One bracket must hold a camera lift's worm and motor in line under the hull deck; 60 a year. Datum: x = 0 centre plane, y forward from the middle axle, z up from the axle line.

- Deck underside: z = 23, open above within x ±42 from y 8 to 43 (to z = 56), and within x ±20 over the worm. M4 threads at (±34.5, 51) and (±34.5, 93); 4 mm dowels at (±34.5, 60). Access is from below.
- Worm, 25.5 across: axis x = 0, z = 15, inserted from the front. Bearings 10 x 26 x 8 at y 46 to 54 and 90 to 98. A keeper closes the front, with M4 screws at x ±17.5, z 12.5.
- Worm wheel and clutch, 41 across: axis y = 76, z = 45.
- Gearmotor: face y = 20, axis x 17.9, z 41.5, boss 22, four M3 on 28. Its gears run at y 27 to 33, hubs to 40; the larger, 40 across, is on the worm axis. Leads pass on its left.
- Sensor foot: M3 at (−16.5, 94), on z = 23.
- Circuit board below: M3 at (±25, 55) and (±25, 89).

Thrust is 1440 N either way. Dry inside.

The worm must stay square to its wheel and the motor must keep its 32 mm gear centres, so both seats belong in one piece. I mill it from 6061-T6.

A plate 10 mm thick hangs from the deck on four screws and two dowels. A boss along the worm's axis is bored 26 mm from the front in one pass, back to y = 46, which lines up both bearings and lets the worm slide in. Behind the rear bearing the bore narrows to 20 mm; that shoulder takes rearward thrust, and the keeper takes forward thrust.

The top of the boss is cut away between y 60 and 91.5. The bore opens there, so the wheel can reach the worm.

The motor bolts to a 6 mm wall at the rear, joined to the plate by a web along the right side that leaves room for the gears. On the left, a 3 mm rib stands 1 mm from the large gear and keeps the leads off its teeth. The board's threads are in the plate's underside.

CAD program (FreeCAD, mm):

```python
"""Worm housing. Carries the worm's bearings and, on a bracket, the lift motor; a rib keeps the leads off the gears. It stands in the hull's frame."""

import math
import FreeCAD as App
import Part
from FreeCAD import Vector

CEILING = 23
BAY_HALF = 44
WELL_TOP = 56
SHAFT_AT = (76, 45)
WORM_MODULE = 1.5
WORM_PD = 22.5
WHEEL_TEETH = 25
WORM_Z = SHAFT_AT[1] - (WORM_PD + WORM_MODULE * WHEEL_TEETH) / 2
WORM_BEARING = (10, 26, 8)
WORM_BEARINGS_Y = (46, 90)
LIFT_MODULE = 1
LIFT_TEETH = (26, 38)
LIFT_MOTOR_RISE = 26.5
LIFT_BOSS = 22
LIFT_PCD = 28
LIFT_MOTOR_AT = (math.sqrt((LIFT_MODULE * sum(LIFT_TEETH) / 2) ** 2 - LIFT_MOTOR_RISE ** 2), 20, WORM_Z + LIFT_MOTOR_RISE)
HOUSING_SCREWS = [(s * 34.5, y) for s in (1, -1) for y in (51, 93)]
HOUSING_DOWELS = [(s * 34.5, 60) for s in (1, -1)]
HOUSING_LOW = 13
HOUSING_END = 98
GUARD_X = (-24, -21)
KEEPER_SCREWS = [(s * 17.5, 2.5) for s in (1, -1)]  # y points down
POT_X = -19.5
POT_FOOT_W = 6
POT_FOOT_Y = 94
POT_SCREW = (POT_X + POT_FOOT_W / 2, POT_FOOT_Y)
POWER_BOARD_Y = 72
POWER_HOLES = [(a * 25, b * 17) for a in (1, -1) for b in (1, -1)]
PITCH = {2: 0.4, 2.5: 0.45, 3: 0.5, 4: 0.7, 5: 0.8, 6: 1, 8: 1.25}
CLEAR = {2: 2.4, 2.5: 2.9, 3: 3.4, 4: 4.5, 5: 5.5, 6: 6.6}
SUNK_HEAD = 2.24  # head diameter over thread diameter

UP, DOWN = Vector(0, 0, 1), Vector(0, 0, -1)
BACK, FRONT = Vector(0, 1, 0), Vector(0, -1, 0)


def outline(z, *corners):
    """A closed outline at height z. A corner may carry a chamfer or a radius as on a drawing: (x, y, "C0.5"), (x, y, "R3")."""
    points, runs = [Vector(c[0], c[1], z) for c in corners], []
    for k, (corner, p) in enumerate(zip(corners, points)):
        back, on = (points[k - 1] - p).normalize(), (points[(k + 1) % len(points)] - p).normalize()
        kind, size = (corner[2][0], float(corner[2][1:])) if len(corner) > 2 else ("", 0)
        half = math.acos(max(-1, min(1, back.dot(on)))) / 2
        leg = size / math.tan(half) if kind == "R" else size
        middle = [p + (back + on).normalize() * (size / math.sin(half) - size)] if kind == "R" else []
        runs.append([p + back * leg, *middle, p + on * leg])
    edges = []
    for run, following in zip(runs, runs[1:] + runs[:1]):
        if len(run) == 3:
            edges.append(Part.Arc(*run).toShape())
        for a, b in ([run] if len(run) == 2 else []) + [(run[-1], following[0])]:
            if (a - b).Length > 1e-6:
                edges.append(Part.LineSegment(a, b).toShape())
    return Part.Face(Part.Wire(edges))


def tap_depths(d, grip):
    """How deep a blind hole is threaded and drilled, for a screw that enters by grip."""
    thread = round(grip + 1.5 * PITCH[d], 1)
    return thread, round(thread + 1.6 * PITCH[d], 1)


def tap(p, into, d, grip):
    """A blind tapped hole: thread, run-out and the drill's point."""
    (thread, drilled), core = tap_depths(d, grip), (d - PITCH[d]) / 2
    return Part.makeCylinder(d / 2, thread, p, into).multiFuse([
        Part.makeCylinder(core, drilled - thread, p + into * thread, into),
        Part.makeCone(core, 0, core * math.tan(math.radians(20)), p + into * drilled, into),
    ])


def bore(p, into, d, depth, lead=0):
    """A round hole from p, with a lead-in chamfer."""
    hole = Part.makeCylinder(d / 2, depth - lead, p + into * lead, into)
    if lead:
        hole = hole.fuse(Part.makeCone(d / 2 + lead, d / 2, lead, p, into))
    return hole


def countersink(p, into, d, depth):
    """For an ISO 10642 screw."""
    return bore(p, into, CLEAR[d], depth, (SUNK_HEAD * d - CLEAR[d]) / 2)


x, y, z = LIFT_MOTOR_AT
half, start, web = BAY_HALF - 5, WORM_BEARINGS_Y[0] - 5, 35

plate = outline(
    HOUSING_LOW,
    (-half, start), (GUARD_X[0], start, "R3.2"), (GUARD_X[0], y + 4, "R1.4"), (GUARD_X[1], y + 4, "R1.4"), (GUARD_X[1], start, "R3.2"),
    (web, start, "R3.2"), (web, y + 6, "R3.2"), (3, y + 6), (3, y), (half, y), (half, HOUSING_END, "C2"), (-half, HOUSING_END, "C2"),
).extrude(UP * (CEILING - HOUSING_LOW))

bracket = outline(
    CEILING,
    (3, y), (half, y), (half, y + 14), (web, y + 14), (web, y + 6, "R3.2"), (3, y + 6),
).extrude(UP * (WELL_TOP - 1 - CEILING))

section = [(-21, WORM_Z - 16), (21, WORM_Z - 16), (21, CEILING), (13.5, CEILING), (5.5, CEILING + 8), (-5.5, CEILING + 8), (-13.5, CEILING), (-21, CEILING)]
section.append(section[0])
tunnel = Part.Face(Part.makePolygon([Vector(a, start, b) for a, b in section])).extrude(BACK * (HOUSING_END - start))

housing = plate.multiFuse([bracket, tunnel]).removeSplitter()
housing = housing.cut(Part.makeBox(2 * half, 31.5, 8, Vector(-half, SHAFT_AT[0] - 16, CEILING)))  # the wheel and its clutch dip in here
housing = housing.removeSplitter()

holes = [
    bore(Vector(0, HOUSING_END, WORM_Z), FRONT, WORM_BEARING[1], HOUSING_END - WORM_BEARINGS_Y[0], 0.4),
    bore(Vector(0, HOUSING_END, WORM_Z), FRONT, WORM_BEARING[1] - 6, HOUSING_END - start),
    bore(Vector(x, y, z), BACK, LIFT_BOSS + 0.05, 6, 0.4),
]
for a, b in KEEPER_SCREWS:
    holes.append(tap(Vector(a, HOUSING_END, WORM_Z - b), FRONT, 4, 7))
for angle in (45, 135, 225, 315):
    t = math.radians(angle)
    holes.append(countersink(Vector(x + LIFT_PCD / 2 * math.cos(t), y + 6, z + LIFT_PCD / 2 * math.sin(t)), FRONT, 3, 6))
for a, b in HOUSING_SCREWS:
    holes.append(bore(Vector(a, b, CEILING), DOWN, CLEAR[4], CEILING - HOUSING_LOW))
for a, b in HOUSING_DOWELS:
    holes.append(bore(Vector(a, b, CEILING), DOWN, 4, CEILING - HOUSING_LOW))
holes.append(tap(Vector(*POT_SCREW, CEILING), DOWN, 3, 5))
for a, b in POWER_HOLES:
    holes.append(tap(Vector(a, POWER_BOARD_Y + b, HOUSING_LOW), UP, 3, 6))

result = housing.cut(holes).removeSplitter()
Part.show(result)
```
